A robot hand needs to watch its own fingertips. Hold a depth camera (42 × 42 × 23 mm, 60 g, two M3 holes 20 mm apart in its back) beside the hand. Datum: the arm's tool face, z = 0, z up; the camera goes toward −y.

The bracket is clamped between that face and the hand's adapter, Ø64, which leaves 3 mm for it. Through this gap pass the adapter's Ø31.2 pilot, four Ø8 sleeves on a 50 mm circle at 45°, and a 6 mm dowel at y = −25.

The fingertips are at z = −189, x = ±26, y = 0. Servos and their plugs reach out to y = −60. The servo lead comes from above and must get below the bracket beyond that, with a screwed-on M3 cable tie before it.

People will lean on the camera: allow 50 N. 1,000 a year.

Three millimetres is all the gap allows, and 50 N on a long arm is a lot for that. The weakest place is beside the lead's window, where 14 mm of the 32 mm width is left, 46 mm from the camera's centre: 50 × 46/(14 × 3²/6) = 110 MPa. Printed plastic would break. 5052-H32 bears it and bends well, so the bracket is laser-cut and bent once. A push at the camera's far edge gives about 160 MPa, right at yield, and must be tested.

A Ø64 disc with clearance holes for pilot, sleeves and dowel lies in the gap. The arm runs out to y = −96 and bends down by 40°. The camera hangs under the slope, and its line of sight passes about 6° from the point midway between the fingertips.

The window, 18 × 14 mm at y = −78, lies beyond the servos' plugs. An M3 thread at y = −63 takes the cable tie, so a pull on the lead stops there.

The camera's plate is as wide as the camera, with two spare 3 mm holes across. Tumbling and powder coat finish the edges.

The part in CadQuery (millimetres):

```python
"""Camera bracket. Bent sheet, since plastic so thin wouldn't bear a knock on the camera."""

import math
import cadquery as cq

RECESS = 31.5
TOOL_CIRCLE = 50
DOWEL = 6
BRACKET, BRACKET_WIDTH, BRACKET_REACH, CAMERA_TILT, CAMERA_PLATE, CAMERA_AT = 3, 32, 96, 40, 52, 30
BRACKET_BEND, BRACKET_NECK, BRACKET_WINDOW, WINDOW_AT, LEAD_TIE = 4, 6, (18, 14), 78, (9, -63)
CAMERA = 42
CAMERA_PITCH = 20
SPARE_HOLE = 3
ADAPTER = 64
SLEEVE = 8
CLEAR = {2: 2.4, 2.5: 2.9, 3: 3.4, 4: 4.5, 5: 5.5, 6: 6.6, 8: 9}
BEND_SETBACK = (BRACKET_BEND + BRACKET) * math.tan(math.radians(CAMERA_TILT / 2))


def bracket_arm(length):
    window = (
        cq.Workplane("XY")
        .moveTo(0, -WINDOW_AT)
        .rect(*BRACKET_WINDOW)
        .extrude(-BRACKET)
        .edges("|Z")
        .fillet(2)
    )
    return (
        cq.Workplane("XY")
        .circle(ADAPTER / 2)
        .extrude(-BRACKET)
        .moveTo(0, -length / 2)
        .rect(BRACKET_WIDTH, length)
        .extrude(-BRACKET)
        .moveTo(0, 0)
        .circle(RECESS / 2 + 0.15)
        .cutBlind(-BRACKET)
        .moveTo(0, 0)
        .polarArray(TOOL_CIRCLE / 2, 45, 360, 4)
        .circle(SLEEVE / 2 + 0.25)
        .cutBlind(-BRACKET)
        .moveTo(0, -TOOL_CIRCLE / 2)
        .circle(DOWEL / 2 + 0.15)
        .cutBlind(-BRACKET)
        .cut(window)  # for the servo lead
    )


def bracket_plate():
    """The camera's plate, from the end of the bend."""
    return (
        cq.Workplane("XY")
        .moveTo(0, -(BRACKET_NECK + CAMERA_PLATE) / 2)
        .rect(CAMERA, CAMERA_PLATE - BRACKET_NECK)
        .extrude(-BRACKET)
        .edges("|Z")
        .fillet(4)
        .moveTo(0, -BEND_SETBACK - CAMERA_AT / 2)
        .rect(BRACKET_WIDTH, CAMERA_AT)
        .extrude(-BRACKET)
        .pushPoints([(0, -CAMERA_AT + side * CAMERA_PITCH / 2) for side in (-1, 1)])
        .circle(CLEAR[3] / 2)
        .cutBlind(-BRACKET)
        .pushPoints([(side * CAMERA_PITCH / 2, -CAMERA_AT) for side in (-1, 1)])
        .circle(SPARE_HOLE / 2)
        .cutBlind(-BRACKET)
    )


start = BRACKET_REACH - BEND_SETBACK
bend = (
    cq.Workplane("XZ", origin=(0, -start, 0))
    .moveTo(0, -BRACKET / 2)
    .rect(BRACKET_WIDTH, BRACKET)
    .revolve(CAMERA_TILT, (0, -BRACKET - BRACKET_BEND), (1, -BRACKET - BRACKET_BEND))
)
plate = bracket_plate().rotate((0, 0, 0), (1, 0, 0), CAMERA_TILT).translate((0, -BRACKET_REACH, 0))

result = (
    bracket_arm(start)
    .union(bend)
    .union(plate)
    .moveTo(*LEAD_TIE)
    .circle(3 / 2)  # M3
    .cutBlind(-BRACKET)
)
```
